The battery of a garden robot sits behind a lid in its sloping tail; please design that lid. Millimetres: x from the middle, y forward, z up.

- Opening: ±75.4 wide at its lower edge, z 111.6, each side leaning out 0.6 degrees. The lid continues the body's surface, whose centre line runs through (y −125, z 113), (−110, 165), (−84.5, 204.5).
- Hinge: a 4 mm pin, 152 long, at y −35.5, z 211.4, in saddles at x ±68.7. Arms have room beyond x ±71.3, down to z 185.6.
- A fixed strip covers the hinge, from 10.7 behind the pin forward. Its stop pads lie 3.1 above the pin's axis.
- It opens 100 degrees. Rubber pads brake the pin, so pin and lid must turn together.
- Two 6 x 3 magnets meet partners at (±45, −116.5), z 115.6.
- A rating label, 76 wide, from z 161 to 195.

Sun and rain; 20,000 a year. One finger must open it.

Sun, rain and a visible curved face point to moulded ASA, here 2.5 mm thick.

The hinge lies under a fixed strip, so a straight arm would strike the strip at once. Two hooked arms reach round its edge instead. They are rings of 14.4 mm inside and 25 mm outside radius about the pin, and at 100 degrees their spokes lie against the strip's pads. The lid's upper edge is cut to a 14.3 mm arc about the same axis, so it swings past the strip.

The pin slips through the right eye and is glued into the left one. It therefore turns with the lid, and the brake pads can hold the lid open. A press fit would be too tight: in a bore of 3.9 mm, the pin would stretch the ASA round it by 0.1 / 3.9 = 2.6%, where about 1% is the most it bears for years. It could crack and let the pin slip. So the left bore is 4.05 mm, and epoxy holds the pin; over the eye's 42 mm², a bond of only 1 N/mm² carries 84 N mm, and the pads brake with 35. The pin's left end is roughened and degreased first, and a jig keeps the pin centred until the epoxy has set; only then is the lid hung.

Two bosses at the lower edge seat the magnets. Between them a notch about 50 mm wide and 9 mm high lets a finger in. The label lies in a shallow recess. The arms undercut the mould, so two slides form them.

The model, in FreeCAD:

```python
"""Hatch."""

import math
import FreeCAD as App
import Part
from FreeCAD import Vector

MAGNET = (6, 3)
GLUE = 0.1
MAGNET_SEAT = MAGNET[0] + GLUE
HATCH_HALF = 74.6
HATCH_LOW = 112.4
HATCH_CORNER = 6
HATCH_WALL = 2.5
NOTCH_LOW_W, NOTCH_TOP_W, NOTCH_TOP = 55, 45, 121.6
LABEL_W, LABEL_LOW, LABEL_TOP = 76, 161, 195
HINGE_Y = -35.5
HINGE_Z = 211.4
HATCH_OPEN = 100
HOOK_X = 72.2
HOOK_INSIDE = 14.4
HOOK_OUTSIDE = 25
HOOK_STOP = 3.1
HINGE_D = 4
CATCH_AT = (45, -116.5)
CATCH_Z = 115.6
SKIN = [
    ((-48, 58), (-129, 86), ((35, 0), (62, 0), (77, 1), (90, 4), (104, 11), (114, 22), (120, 37), (121.5, 56)), 123),
    ((-43, 64), (-125, 113), ((35, 0), (62, 0), (77, 0.5), (89, 4), (103, 11), (113, 21), (119, 36), (121, 58)), 123),
    ((-38, 69), (-118.5, 140), ((35, 0), (64, 0), (77, 0.5), (87, 4), (101, 13), (111, 21), (118, 37), (120.5, 62)), 123),
    ((-33, 73), (-110, 165), ((35, 0), (66, 0), (78, 0.5), (86, 5), (97, 16), (109, 20), (117.5, 37), (120.5, 66)), 123),
    ((-28, 76), (-99.5, 187.5), ((35, 0), (68, 0), (78, 0), (84, 6), (95, 20), (108, 22), (116.5, 39), (120, 72)), 123),
    ((-22, 78), (-84.5, 204.5), ((35, 0), (68, 0), (78, 0), (84, 6), (95, 22), (108, 23.5), (116, 41), (120, 76)), 123),
    ((-14, 80), (-62, 215), ((35, 0), (68, 0), (78, 0), (84, 6), (95, 21), (108, 22.5), (116, 40), (120, 76)), 123),
    ((-2, 80), (-32, 220), ((35, 0), (68, 0), (78, 0.5), (84, 5), (96, 19), (109, 21), (116, 38), (120, 74)), 123),
    ((16, 80), (4, 221.5), ((35, 0), (66, 0.5), (78, 1), (85, 5), (97, 18), (109, 21), (116, 38), (120, 73)), 123),
    ((42, 80), (42, 220), ((35, 0), (64, 0.5), (77, 2), (85, 6), (98, 19), (109, 23), (116, 41), (120, 73)), 123),
    ((74, 80), (76, 216.5), ((34, 0), (62, 1), (76, 3), (86, 8), (100, 20), (110, 28), (116, 47), (120, 80)), 123.5),
    ((104, 80), (107, 213), ((33, 0), (60, 1), (76, 4), (88, 10), (103, 22), (113, 35), (119, 56), (122.5, 88)), 127),
    ((129, 80), (136, 208.5), ((32, 0), (58, 2), (76, 5), (91, 12), (109, 25), (123, 42), (132, 66), (138, 96)), 145),
    ((153, 80), (165, 203.5), ((30, 0), (56, 2), (76, 6), (94, 13), (115, 27), (132, 46), (143, 70), (149, 97)), 154),
    ((176, 79), (195, 196.5), ((29, 0), (54, 2), (75, 6), (95, 14), (117, 28), (134, 46), (145, 69), (151, 94)), 155),
    ((194, 76), (227, 186), ((27, 0), (52, 2), (74, 7), (94, 15), (115, 29), (131, 46), (143, 68), (149, 92)), 153.5),
    ((208, 72), (259, 171), ((26, 0), (50, 3), (72, 8), (92, 17), (112, 31), (128, 48), (140, 68), (147, 90)), 152),
    ((217, 66), (289, 151), ((25, 0), (50, 3), (72, 8), (93, 18), (112, 32), (128, 49), (140, 69), (147, 90)), 151),
    ((223, 60), (312, 123), ((25, 0), (49, 3), (72, 9), (94, 19), (113, 34), (129, 51), (140, 70), (147, 90)), 151),
    ((227, 53), (326, 86), ((25, 0), (49, 3), (72, 9), (94, 20), (113, 35), (129, 52), (140, 70), (147, 89)), 151)]


def skin(inset=0.0):
    """The robot's outer body, or what lies so far inside it."""
    net = []
    for foot, crest, half, foot_x in SKIN:
        top, down = Vector(0, *crest), Vector(0, *foot) - Vector(0, *crest)
        right = [(0, 0), *half, (foot_x, down.Length)]
        down.normalize()
        net.append([top + Vector(x, 0, 0) + down * drop for x, drop in [(-x, drop) for x, drop in right[:0:-1]] + right])
    sections, last, count = [], len(net) - 1, len(net[0])
    knots = [float(k) for k in range(count - 2)]
    mults = [4] + [1] * (count - 4) + [4]
    for i, row in enumerate(net):
        plane = (row[0] - row[count // 2]).cross(row[-1] - row[count // 2]).normalize()
        points = []
        for k, p in enumerate(row):
            across = (row[k + 1] - p).normalize() if k == 0 else (p - row[k - 1]).normalize()
            if 0 < k < count - 1:
                across = across + (row[k + 1] - p).normalize()
            normal = across.cross(net[min(i + 1, last)][k] - net[max(i - 1, 0)][k]).normalize()
            flat = (normal - plane * normal.dot(plane)).normalize()
            points.append(p - flat * (inset / flat.dot(normal)))
        arch = Part.BSplineCurve()
        arch.buildFromPolesMultsKnots(points, mults, knots, False, 3)
        sections.append(Part.Wire([arch.toShape(), Part.makeLine(points[-1], points[0])]))
    return Part.makeLoft(sections, True, False, False, 8)


def tan(degrees):
    return math.tan(math.radians(degrees))


def outline(points, radius=0.0, rounded=None):
    """A flat polygon, its corners rounded: all of them, or those numbered."""
    corners = []
    for i, p in enumerate(points):
        if radius and (rounded is None or i in rounded):
            a = (points[i - 1] - p).normalize()
            b = (points[(i + 1) % len(points)] - p).normalize()
            half = a.getAngle(b) / 2
            reach = radius / math.tan(half)
            middle = p + (a + b).normalize() * (radius / math.sin(half) - radius)
            corners.append((p + a * reach, middle, p + b * reach))
        else:
            corners.append((p, None, p))
    edges = []
    for i, (start, middle, end) in enumerate(corners):
        if middle is not None:
            edges.append(Part.Arc(start, middle, end).toShape())
        edges.append(Part.makeLine(end, corners[(i + 1) % len(corners)][0]))
    return Part.Wire(edges)


def raised(points, z0, z1):
    """A polygon (x, y) laid at z0 and drawn to z1."""
    return Part.Face(outline([Vector(p[0], p[1], z0) for p in points])).extrude(Vector(0, 0, z1 - z0))


def block(width, length, z0, z1, at, radius, draft):
    """A rounded block of that size at z0, narrowing toward z1 by the draft."""
    wires = []
    for z, inset in ((z0, 0), (z1, abs(z1 - z0) * tan(draft))):
        x, y = width / 2 - inset, length / 2 - inset
        corners = [Vector(at[0] + i * x, at[1] + k * y, z) for i, k in ((-1, -1), (1, -1), (1, 1), (-1, 1))]
        wires.append(outline(corners, radius - inset))
    return Part.makeLoft(wires, True, True)


def along(profile, y0, y1, radius=0.0, rounded=None):
    """A rear profile (x, z) drawn from y0 to y1."""
    face = Part.Face(outline([Vector(x, y0, z) for x, z in profile], radius, rounded))
    return face.extrude(Vector(0, y1 - y0, 0))


def hatch_outline(front):
    """The hatch's outline seen from behind, from the tail to y = front."""
    x, z = HATCH_HALF, HATCH_LOW
    profile = [(-x, z), (x, z), (x + 130 * tan(0.6), z + 130), (-x - 130 * tan(0.6), z + 130)]
    return along(profile, -150, front, HATCH_CORNER, (0, 1))


def label_outline(grow=0.0):
    x = LABEL_W / 2 + grow
    return along([(-x, LABEL_LOW - grow), (x, LABEL_LOW - grow), (x, LABEL_TOP + grow), (-x, LABEL_TOP + grow)], -140, -80, 4.5 + grow)


def finger_notch():
    low, top, z = NOTCH_LOW_W / 2, NOTCH_TOP_W / 2, HATCH_LOW
    profile = [(-low - 3, z - 3), (low + 3, z - 3), (low, z), (top, NOTCH_TOP), (-top, NOTCH_TOP), (-low, z)]
    return along(profile, -140, -110, 5, (3, 4))


def hook_room(side, reach):
    """What lies outside a hook's leaning inner face, from so far behind the hinge."""
    low, top, far = HINGE_Z - HOOK_OUTSIDE - 3, HINGE_Z + 7.2, side * (HATCH_HALF + 60)
    return along([(side * (HOOK_X + (top - low) * tan(0.6)), low), (far, low), (far, top), (side * HOOK_X, top)], HINGE_Y - reach, HINGE_Y + 16)


def hatch_arm(side):
    """A hook that reaches round the strip's edge to the hinge pin; fully open, its spoke lies against the strip."""
    depth, eye = HOOK_OUTSIDE - HOOK_INSIDE, HINGE_D / 2 + 2.2
    shut = App.Rotation(Vector(0, 0, 1), HATCH_OPEN)

    def disc(radius):
        return Part.makeCylinder(radius, 160, Vector(0, 0, -80))

    def plate(points):
        return raised(points, -80, 80)

    def shut_plate(points):
        return plate([shut.multVec(Vector(x, y, 0)) for x, y in points])

    a = math.radians(250)
    hook = disc(HOOK_OUTSIDE).fuse(plate([(-56, 10), (-56, -11), (HOOK_OUTSIDE * math.cos(a), HOOK_OUTSIDE * math.sin(a)), (0, 0)]))
    hook = hook.removeSplitter().cut(disc(HOOK_INSIDE))
    hook = hook.fuse(shut_plate([(0, HOOK_STOP), (-HOOK_INSIDE - 1, HOOK_STOP), (-HOOK_INSIDE - 1, HOOK_STOP - depth), (-9, HOOK_STOP - depth), (0, -eye + 0.5)])).removeSplitter()
    hook = hook.cut(shut_plate([(-9, HOOK_STOP - depth), (-40, HOOK_STOP - depth), (-40, -40), (40, -40), (40, 10), (0, 10), (0, -eye + 0.5)]))
    hook = hook.cut(plate([(-70, 7), (40, 7), (40, 40), (-70, 40)]))
    hook = hook.fuse(disc(eye)).removeSplitter()
    # The pin slips through the right eye and is glued into the left one with epoxy, so that it turns with the hatch
    hook = hook.cut(disc(HINGE_D / 2 + (0.12 if side > 0 else 0.025))).removeSplitter()
    corner = shut.multVec(Vector(-HOOK_INSIDE, HOOK_STOP, 0))
    hook = hook.makeFillet(2, [min(hook.Edges, key=lambda e: e.CenterOfMass.distanceToPoint(corner))])

    # Stand the hook up, its x along y and its y along z
    place = App.Placement(Vector(0, HINGE_Y, HINGE_Z), App.Rotation(Vector(1, 1, 1), 120))
    arm = hook.transformed(place.toMatrix())
    arm = arm.common(hook_room(side, 60).common(hatch_outline(0)))
    return arm.common(skin(HATCH_WALL / 2))


def round_hinge(radius, x0, x1):
    return Part.makeCylinder(radius, x1 - x0, Vector(x0, HINGE_Y, HINGE_Z), Vector(1, 0, 0))


hatch = skin().common(hatch_outline(HINGE_Y))
for tool in (skin(HATCH_WALL), finger_notch(), label_outline(0.3).cut(skin(0.1)), round_hinge(HOOK_INSIDE - 0.1, -90, 90)):
    hatch = hatch.cut(tool)
for side in (1, -1):
    hatch = hatch.fuse(hatch_arm(side)).removeSplitter()
# Seats for the catch magnets
for side in (1, -1):
    x, y = side * CATCH_AT[0], CATCH_AT[1]
    seat = block(11, 18, CATCH_Z + 44, CATCH_Z, (x, y - 3.5), 5, 0.8)
    hatch = hatch.fuse(seat.common(skin(HATCH_WALL / 2))).removeSplitter()
    hatch = hatch.cut(Part.makeCylinder(MAGNET_SEAT / 2, 4, Vector(x, y, CATCH_Z - 1)))
    core = Part.makeCone(2.7, 2.7 - 28 * tan(0.6), 28, Vector(x, y, CATCH_Z))
    hatch = hatch.cut(core.common(skin(HATCH_WALL - 0.3)))

result = hatch.removeSplitter()
Part.show(result)
```
